Please design the lid of a robotic mower's splash-proof chassis, 20,000 a year. x runs forward from the drive axle, z up from the tub's rim.

- Rim: a 3.8 mm cord in a groove 4 deep, 4.6 wide, centred on 402.6 x 228.6 (middle x 107, corners R37.3); squeeze it by a quarter. 3.9 mm screws at (-102,±42), (-58,±122), (55,±122), (150,±122), (240,±122), (303,±109), (316,±45).
- Rubber posts with M4 x 10 studs, pulling 80 N: (190,±90) at z 14, (-42,±98) at z 24.
- Flatted M16 socket (40,92); 12 mm grommet hole (288,0).
- At (125,0) a 16 mm journal with a 13 x 2 O-ring turns between z 43 and 50 and pushes up with at most 335 N. Round it: 25 scale marks, 12° apart from 52°. Click spring: 2.9 mm screw (143,0), 3 mm peg hole (142,7.5).
- Stop a floating skirt, 97 mm inside, down to z 45, after 7 mm, and fins at (-70,±76.3), down to z 29, after 3 mm.
- Inside, the main board (x -74 to 52, y ±62) has its top at z 8, and its leads arch up to z 33 (x 25 to 60, y ±45). The cutter reaches z 32 (x 86 to 175, y ±44), the height nut z 38, the 44 mm collar of the height screw z 40.

The lid must seal, carry the floating body and stop it. I mould it in 30% glass-filled polypropylene with a 3.5 mm wall, stiff enough to press a seal between 14 screws. A tongue reaches 1.1 mm into the groove and leaves 2.9 mm for the 3.8 mm cord, a squeeze of 24%.

The roof steps up where something tall stands below it: a hump over the leads and the cutter, and a round dais over the height nut. Both also work as stops. The dais is 41.5 mm in radius where the skirt ends, 7 mm less than the skirt, and the hump's sides stand 3 mm from the fins.

Each post has a pedestal with a heat-set insert in a blind boss, so its thread opens no way in for water. Pedestals and hollows taper on down to the rim. The two rear pedestals stand out 0.6 mm past the lid's side: if they ended 5 mm above the rim, that ledge and a like one in their hollows would hold the lid in the mould. The journal's bore is 16.3 mm. Its mouth widens to about 17.5 mm, because the lid comes down over an O-ring 17 mm across and must not cut it. The scale is sunk 0.4 mm into the dais.

The model, in CadQuery:

```python
"""Cover. X runs forward from the drive axle, Y left, Z up from the ground: the tub's rim, the brief's z 0, is at 139 here."""

import math
import cadquery as cq

CUTTER_X = 125
FLOAT = 7
DIAL_HOLE_R = 48.5
DIAL_SKIRT_Z = 184
GRIP_TURN = 52
PILOT_D = 2.8
POSTS = ((190, 90, 153), (190, -90, 153), (-42, 98, 163), (-42, -98, 163))  # x, y, height of the foot
POST_THREADS = (10, 6)
INSERT_HOLE, INSERT_L, INSERT_BOSS_D = 5.6, 6, 11.5  # M4 heat-set inserts
TUB_X = 107
TUB_SIZE = (398, 224)
TUB_R = 35
RIM_Z = 139
GROOVE_W = 4.6
LIP_T = 2.5
BIG_CLEAR_D = 4.4
RIM_SCREWS = tuple((x, side * y) for x, y in ((-102, 42), (-58, 122), (55, 122), (150, 122), (240, 122), (303, 109), (316, 45)) for side in (1, -1))
COVER_WALL, ROOF_Z, HUMP_X, HUMP_SIZE, HUMP_Z, PLATEAU_Z = 3.5, 150, 49, (268, 146), 176, 189
GROMMET_AT = (288, 0)
GROMMET_HOLE = 12
LEAD_SOCKET_AT = (40, 92)
LEAD_SOCKET_D = 16
LEAD_SOCKET_FLAT = 7.3
CUT_HIGH, CUT_LOW = 55, 25
SCREW_LEAD = 37.5
JOURNAL_D = 16
JOURNAL_Z = 182
JOURNAL_BORE, LEAD_IN, LEAD_IN_ANGLE, LEAD_IN_R = JOURNAL_D + 0.3, 1.8, 18, 0.3  # the cover's bore, and its lead-in for the O-ring to ISO 3601-2
DIAL_SWEEP = 360 * (CUT_HIGH - CUT_LOW) / SCREW_LEAD
TICK_R, TICK_LENGTHS, TICKS_TO_LONG = 39, (4, 7), 4  # a tick for each click, a long one for each 5 mm of cut
DETENT_AT = 18
DIAL_CLICKS = 30
DETENT_PEG = (17, 7.5)


def tan(degrees):
    return math.tan(math.radians(degrees))


def cone(x, y, z0, z1, d, draft=1):
    """A boss or core pin from its free end z0, where it is d across, to its root z1."""
    root = d + 2 * abs(z1 - z0) * tan(draft)
    (low, d_low), (high, d_high) = sorted(((z0, d), (z1, root)))
    foot = cq.Vector(x, y, low)
    return cq.Solid.makeCone(d_low / 2, d_high / 2, high - low, foot) if draft else cq.Solid.makeCylinder(d / 2, high - low, foot)


def pilot(x, y, mouth, floor, d=PILOT_D):
    """A cored hole for a thread-forming screw."""
    return cone(x, y, floor, mouth, d - abs(mouth - floor) * tan(0.5), 0.5)


def rounded(length, width, radius):
    wire = cq.Workplane("XY").rect(length, width).val()
    return wire.fillet2D(radius, wire.Vertices()) if radius > 0.05 else wire


def pad(x, y, z0, z1, size, radius=0, draft=1):
    """A rib, pad or pocket from its free end z0, where it has this size, to its root z1."""
    grow = abs(z1 - z0) * tan(draft)
    return cq.Solid.makeLoft(
        [
            rounded(size[0] + 2 * g, size[1] + 2 * g, radius + g if radius else 0).moved(cq.Location(cq.Vector(x, y, z)))
            for z, g in ((z0, 0), (z1, grow))
        ],
        True,
    )


def group(solids):
    """The solids on one stack, for a union or a cut."""
    return cq.Workplane("XY").newObject(solids)


def inner_edges(faces):
    """The edges round the openings in the faces."""
    return [edge for face in faces.vals() for wire in face.innerWires() for edge in wire.Edges()]


def blended(solid, radius):
    """The solid with a fillet round its top."""
    return cq.Workplane(obj=solid).faces(">Z").edges().fillet(radius)


def tub_band(z0, z1, out, draft=1):
    """The tub's plan, larger all round by out at its free end z0."""
    return pad(TUB_X, 0, z0, z1, [s + 2 * out for s in TUB_SIZE], TUB_R + out, draft)


def pedestals(inset):
    """Under the posts; they taper on down to the rim, as the rear ones stand out past the roof's sides and a ledge there would hold in the mould."""
    return [cone(x, y, z - inset, RIM_Z - inset, 26 - 2 * inset, 3) for x, y, z in POSTS]


def cover_body(inset):
    plateau = 2 * (DIAL_HOLE_R - FLOAT - (PLATEAU_Z - DIAL_SKIRT_Z - inset) * tan(1) - inset)
    tops, feet = 1.5 * COVER_WALL - inset, COVER_WALL / 2 + inset
    roof = blended(tub_band(ROOF_Z - inset, RIM_Z - inset, -1 - inset, 4), tops)
    hump = blended(pad(HUMP_X, 0, HUMP_Z - inset, ROOF_Z - 6, [s - 2 * inset for s in HUMP_SIZE], 14 - inset, 2), tops)
    dais = blended(cone(CUTTER_X, 0, PLATEAU_Z - inset, HUMP_Z - 6, plateau), COVER_WALL / 2)  # the scale runs close to its edge
    body = roof.union(hump).union(dais)
    return body.newObject(inner_edges(body.faces("|Z"))).fillet(feet)


def journal_bore():
    """The bore for the height screw; the cover comes down over the greased O-ring, which a lead-in with rounded edges squeezes."""
    r, low, high = JOURNAL_BORE / 2, JOURNAL_Z - 1, PLATEAU_Z + 1
    mouth, throat = (r + LEAD_IN * tan(LEAD_IN_ANGLE), JOURNAL_Z), (r, JOURNAL_Z + LEAD_IN)
    profile = (
        cq.Sketch()
        .polygon([(0, low), (r + 2, low), (r + 2, JOURNAL_Z), mouth, throat, (r, high), (0, high), (0, low)])
        .vertices(cq.selectors.NearestToPointSelector((*mouth, 0)))
        .fillet(LEAD_IN_R)
        .reset()
        .vertices(cq.selectors.NearestToPointSelector((*throat, 0)))
        .fillet(5 * LEAD_IN_R)
        .reset()
    )
    return cq.Workplane("XZ", origin=(CUTTER_X, 0, 0)).placeSketch(profile).revolve(360, (0, 0, 0), (0, 1, 0)).val()


def lead_socket_shank(z0, z1, play=0):
    x, y = LEAD_SOCKET_AT
    flat = cq.Solid.makeBox(20 + LEAD_SOCKET_FLAT + play, 40, z1 - z0, cq.Vector(x - 20, y - 20, z0))
    return cone(x, y, z0, z1, LEAD_SOCKET_D + 2 * play, 0).intersect(flat)


def height_ticks():
    """The scale round the dial, from the highest cut to the lowest."""
    pitch = 360 / DIAL_CLICKS
    lengths = [TICK_LENGTHS[k % TICKS_TO_LONG == 0] for k in range(round(DIAL_SWEEP / pitch) + 1)]
    return [
        pad(TICK_R - length / 2, 0, PLATEAU_Z - 0.4, PLATEAU_Z + 1, (length, 1), 0, 5).moved(
            cq.Location(cq.Vector(CUTTER_X, 0, 0), cq.Vector(0, 0, 1), GRIP_TURN + k * pitch)
        )
        for k, length in enumerate(lengths)
    ]


flange_z = RIM_Z + COVER_WALL
cover = cover_body(0).union(group([tub_band(flange_z, RIM_Z, GROOVE_W + LIP_T)]))
flange_top = cover.faces("|Z").filter(lambda f: abs(f.Center().z - flange_z) < 0.01)
cover = cover.newObject(inner_edges(flange_top)).fillet(COVER_WALL / 2)
cover = cover.union(group([cone(x, y, flange_z, RIM_Z, 10) for x, y in RIM_SCREWS] + pedestals(0)))

# the tongue that presses the seal
tongue = group([tub_band(RIM_Z - 1.1, RIM_Z + 1, GROOVE_W / 2 + 0.9, 3)]).cut(group([tub_band(RIM_Z + 2, RIM_Z - 2, GROOVE_W / 2 - 1.1, 3)]))
cover = cover.union(tongue)

ribs = [pad(x, 0, ROOF_Z - 7, ROOF_Z, (2.2, 230)) for x in (215, 235)] + [pad(x, 0, HUMP_Z - 6, HUMP_Z, (2.2, 150)) for x in (-48, 64)]
bosses = [cone(x, y, z - POST_THREADS[0] - 3.5, z, INSERT_BOSS_D) for x, y, z in POSTS] + [
    cone(CUTTER_X, 0, JOURNAL_Z, PLATEAU_Z, JOURNAL_D + 6.5),
    cone(CUTTER_X + DETENT_AT, 0, PLATEAU_Z - 9, PLATEAU_Z, 6),
]
cavity = cover_body(COVER_WALL).union(group(pedestals(COVER_WALL))).cut(group(ribs)).cut(group(bosses))
cover = cover.cut(cavity)

holes = [
    journal_bore(),
    pilot(CUTTER_X + DETENT_AT, 0, PLATEAU_Z + 1, PLATEAU_Z - 7.6, 2.4),
    cone(CUTTER_X + DETENT_PEG[0], DETENT_PEG[1], PLATEAU_Z - 2.3, PLATEAU_Z + 1, 3, 0),
    *(cone(x, y, z + 1, z - INSERT_L, INSERT_HOLE, 0) for x, y, z in POSTS),
    *(cone(x, y, z - POST_THREADS[0] - 1, z, 4.6, 0.5) for x, y, z in POSTS),
    *(cone(x, y, RIM_Z - 0.1, flange_z + 1, BIG_CLEAR_D, 0) for x, y in RIM_SCREWS),
    cone(*GROMMET_AT, ROOF_Z - 4, ROOF_Z + 1, GROMMET_HOLE, 0),
    lead_socket_shank(ROOF_Z - 4, ROOF_Z + 1, 0.1),
    *height_ticks(),
]
result = cover.cut(group(holes))
```
